The arm of a fraction collector weighs about 16 N, has its centre of mass 150 mm in front of a 1.2 mm steel wall, and runs along a 12 mm wide rail on that wall; this part backs the wall from behind so that the arm's tip doesn't dip as the sheet flexes. Measured from the middle of the wall, the rail's M3 screws lie on one level line at x = -82.5, -32.5, 17.5, 67.5 and 117.5 mm and come 5.3 mm through the sheet. The wall is flat for 131.2 mm to each side, where it bends backwards, and other units leave free a band from 50 mm below the screw line to 15 mm above it. The yearly need is 600, in a dry electrics bay.

The arm's weight puts 16 N x 0.15 m = 2.4 N m on the wall, and thin sheet would give under that. A plain steel flat, 20 x 8 mm, is the simplest backing: the arm twists it about its length, and it resists that about 230 times as well as a strip of the sheet of the same width.

The length is 262 mm. It fills the flat of the wall to within 0.2 mm of each bend, so the load reaches the folded corners, where the wall is stiff. At 20 mm it is wider than the 12 mm rail, so the sheet is backed beyond both of the rail's edges.

Five M3 threads go right through, and the rail's screws find 5.3 mm of thread in them. No loose nuts have to be held behind the wall.

S235 bright bar comes in this section, so it is only sawn, drilled in a jig and tapped. Mild steel also welds to the steel wall, and both are powder coated together.

The part in build123d (millimetres):

```python
"""Rail bar."""

from build123d import *

X = Vector(1, 0, 0)
Y = Vector(0, 1, 0)
Z = Vector(0, 0, 1)
CUT = Mode.SUBTRACT
HALF = 179
T = 1.2
INNER = HALF - T
WALL_X = 90
BACK_Y = 70
BAY_X = (WALL_X - INNER) / 2
BED_Z = 105
WELL_Y = 113
RACK_W = 104
RACK_L = 296
RACK_GAP = 4
COLUMN_PITCH = 30
RACKS = [Vector(BAY_X + s * (RACK_W + RACK_GAP) / 2, WELL_Y + RACK_L / 2, BED_Z) for s in (1, -1)]
RAIL_H = 13
RAIL_PITCH = 25
RAIL_SEAT = 3.5
ARM_WEB = 6
SADDLE_D = 26
HANGER_T = 6
CROSS_Z = 405
FORMER_W = 8
RUNNER_W = 28
NOZZLE_X = -(RUNNER_W + FORMER_W) / 2
ARM = Vector(RACKS[0].X + COLUMN_PITCH - NOZZLE_X, BACK_Y + T + RAIL_H + SADDLE_D + HANGER_T, 338)
CROSS_RAIL_L, ARM_RAIL_L, CROSS_RANGE, RAIL_BAR = 215, 290, (-170, 1), (262, 20, 8)


def at(point, z=Z, x=None):
    return Plane(Vector(point), x_dir=x or (Y if abs(Vector(z).X) > 0.1 else X), z_dir=z).location


def spots(place, points, z=0, flip=False):
    """Places on a face of a placed piece; flipped ones look the other way."""
    return [place * at((a, b, z), -Z if flip else Z) for a, b in points]


def rail_holes(length, every=1):
    half = (length - 10) // (2 * RAIL_PITCH)
    return [(k * RAIL_PITCH, 0) for k in range(-half, half + 1, every)]


CROSS_RAIL = at((ARM.X + sum(CROSS_RANGE) / 2, BACK_Y + T, CROSS_Z), Y)
ARM_RAIL = at(ARM + (0, ARM_RAIL_L / 2, -ARM_WEB), -Z, Y)
CROSS_RAIL_BOLTS, ARM_RAIL_BOLTS = (spots(rail, rail_holes(length, 2), RAIL_SEAT) for rail, length in ((CROSS_RAIL, CROSS_RAIL_L), (ARM_RAIL, ARM_RAIL_L)))


def rods(points, way, d, length, mode=Mode.ADD):
    with Locations([Plane(Vector(p), z_dir=way).location for p in points]):
        Cylinder(d / 2, length, align=(Align.CENTER, Align.CENTER, Align.MIN), mode=mode)


def holes(points, way, *steps):
    """Holes from the points along a way; each step is a diameter and a depth."""
    for d, depth in steps:
        rods(points, way, d, depth, CUT)


length, width, thickness = RAIL_BAR
with BuildPart() as bar:
    Box(length, width, thickness)
    holes([(p.position.X - BAY_X, 0, thickness / 2) for p in CROSS_RAIL_BOLTS], -Z, (3, thickness))

result = bar.part
```
